This block houses both button valves of a pipette controller. Origin: upper valve axis at the button's flange; x forward, y up, z toward the manifold. The lower valve lies at x -7, y -20.3 and repeats everything below.

- Stem: 4.6 mm, end at x -20.9, travel 6 mm back; its lip seal runs from x -1.2 to -8.3.
- Button: 19 mm flange, back face at x -1.2, to be stopped after 6 mm under 20 N. Its finger, which works the microswitch and needs a guide above it, reaches back to x -11 at y -1.1 to 1.9, z -9.2 to -6.8. Spring 9.4 mm outside, 8 mm inside.
- Port seals at x -10.9 and -17.4: body 2.8 mm, rim 4.7 mm, top at z 6.1. Pump port at x -22.5.
- Microswitch: two 2 mm holes 6.5 mm apart, centred at (-15, -6.8), face at z -5.3.

Once only: the welded PBT manifold lands at z 5.2, with four separate air channels. Shell posts at z 5.2 take 2.2 mm screws at (-24, 7.5) and (-17.5, -35). Air reaches 0.3 bar. 30,000 a year.

Glass-filled PBT keeps its size around the seals and welds to the manifold. The two bores are parallel, so one slide carries both core pins.

Each bore is 4.8 mm, blind at x -27.4, which leaves the pressed stem 0.5 mm. The barrel's 1.3 mm wall continues forward to x 1.4 as a 7.4 mm spout: it keeps the lip seal in the bore and guides the spring. The plate's front edge at x -7.2 stops the button's flange after 6 mm.

Seal pockets are 4.3 mm wide and 2.1 mm deep, so the 4.7 mm rims seal sideways. The 1.4 mm pump ports are plain holes from the same side.

Raised tongues follow the outline of each air channel. They interfere with the manifold by 0.2 mm a side and melt into a closed joint, so the channels can't leak into each other. Pins of 2.04 mm hold the switches. The plate is 1.5 mm thick; its two screws under 20 N are to be tested.

The model, in CadQuery:

```python
"""Valve block."""

import math
import cadquery as cq

RIB = 1.3
DRAFT = 0.6
MELT = 0.2  # interference of the shear joints, which melts as they are welded by ultrasound
BUTTON_STEP = (-7, -20.3)
TRAVEL = 6
FLANGE_T = 1.2
BLOCK_X = -FLANGE_T - TRAVEL
BORE_D, BORE_END, BARREL_R, MOUTH = 4.8, -27.4, 3.7, 1.4
VENT_X, SEAL_X, PORT_X, PORT_D = -10.9, -17.4, -22.5, 1.4  # ports to the vent, the nose and the pump
SEAL_D = 2.8
POCKET = (4.3, 2.1)
PLATE_Z = 5.2
SEAL_TOP = 6.1
DUCT_W = 1.6
VALVES = [(0, 0), BUTTON_STEP]
VENTS, SEALS, PORTS = ([(x + along, y) for x, y in VALVES] for along in (VENT_X, SEAL_X, PORT_X))
NOSE_RUN, VENT_RUN = ([lower, (lower[0], -11), upper, (upper[0], 5)] for upper, lower in (SEALS, VENTS))
CHANNELS = [NOSE_RUN, [PORTS[0], (-32.9, -18), (-32.9, -26.5)], [PORTS[1], (-28.7, -24), (-26.9, -26.5)], VENT_RUN]  # nose, suction, pressure, vent
EARS = [(-24, 7.5), (-17.5, -35)]
SWITCH_AT = (-15, -6.8, -5.3)
SWITCH_PINS = 6.5


def turned(*profile, about="Z"):
    """A profile of (radius, height) about Z, or of (length, radius) about X."""
    plane, axis = ("XZ", (0, 1, 0)) if about == "Z" else ("XY", (1, 0, 0))
    return cq.Workplane(plane).polyline(profile).close().revolve(360, (0, 0, 0), axis)


def drafted(length, width, start, end, taper):
    """A block with drafted sides, of the given size at the height start."""
    spread = abs(end - start) * math.tan(math.radians(taper))
    return (
        cq.Workplane("XY", origin=(0, 0, start))
        .rect(length, width)
        .workplane(offset=end - start)
        .rect(length - 2 * spread, width - 2 * spread)
        .loft(ruled=True)
    )


def seams(grow, height):
    """The outline of the four channels with their ports, raised from the plate."""
    width = DUCT_W + 2 * grow
    base = cq.Workplane("XY", origin=(0, 0, PLATE_Z))
    body = base.pushPoints(SEALS + VENTS).circle(POCKET[0] / 2 + 0.55 + grow).extrude(height)
    body = body.union(base.pushPoints(PORTS).circle(PORT_D / 2 + 0.55 + grow).extrude(height))
    for run in CHANNELS:
        for (ax, ay), (bx, by) in zip(run, run[1:]):
            span = math.hypot(bx - ax, by - ay)
            angle = math.degrees(math.atan2(by - ay, bx - ax))
            body = body.union(
                cq.Workplane("XY", origin=((ax + bx) / 2, (ay + by) / 2, PLATE_Z))
                .slot2D(span + width, width, angle)
                .extrude(height)
            )
    return body


low, (sx, sy, sz), length = BLOCK_X + BUTTON_STEP[0], SWITCH_AT, BLOCK_X - BORE_END + 1.3
block = (
    cq.Workplane("XY", origin=(0, 0, BARREL_R))
    .polyline([(BLOCK_X, 11), (-27.3, 11), (-29.3, 3), (-29.3, -4), (-36.2, -16), (-36.2, -29.5), (-22, -29.5), (-21, -38.5), (low, -38.5), (low, -10.3), (BLOCK_X, -10.3)])
    .close()
    .extrude(PLATE_Z - BARREL_R)
    .edges("|Z")
    .fillet(1)
)
block = block.cut(cq.Workplane("XY").pushPoints(EARS).circle(1.2).extrude(PLATE_Z + 1))

barrel = (
    drafted(length - 0.6, 2 * BARREL_R + 0.1, BARREL_R, -BARREL_R, DRAFT)
    .faces("<Z")
    .edges("|X")
    .fillet(3.2)
    .translate((BLOCK_X - length / 2 - 0.3, 0, 0))
)
nose = turned((BLOCK_X - 1.2, 0), (BLOCK_X - 1.2, 5), (BLOCK_X, 5), (BLOCK_X, BARREL_R), (MOUTH, BARREL_R - 0.1), (MOUTH, 0), about="X")
guide = drafted(8, RIB, sz - 3.8, 0, -DRAFT).translate((BLOCK_X - 5.2, 2.75, 0))  # guide of the button's finger
pin_top = 2.8 / 2 + (BARREL_R - sz) * math.tan(math.radians(DRAFT))
pin = turned((0, sz - 5), (1.02, sz - 5), (1.02, sz), (2.8 / 2, sz), (pin_top, BARREL_R), (0, BARREL_R))
bore = turned((BORE_END, 0), (BORE_END, BORE_D / 2), (MOUTH - 1.3, BORE_D / 2), (MOUTH, BORE_D / 2 + 0.35), (MOUTH, 0), about="X")

for x, y in VALVES:
    for part in (barrel, nose, guide):
        block = block.union(part.translate((x, y, 0)))
    for s in (-1, 1):
        block = block.union(pin.translate((x + sx + s * SWITCH_PINS / 2, y + sy, 0)))
    block = block.cut(bore.translate((x, y, 0)))

for grow, top in ((MELT, SEAL_TOP - 0.35), (-0.03, SEAL_TOP - 0.1)):  # the manifold is led on by these tongues, and welded down over them all round
    block = block.union(seams(grow, top - PLATE_Z))

top_plane = cq.Workplane("XY", origin=(0, 0, top))
block = (
    block.copyWorkplane(top_plane)
    .pushPoints(SEALS + VENTS)
    .cboreHole(SEAL_D + 0.3, POCKET[0], POCKET[1], top)
)
block = block.copyWorkplane(top_plane).pushPoints(PORTS).hole(PORT_D, top)

result = block
```
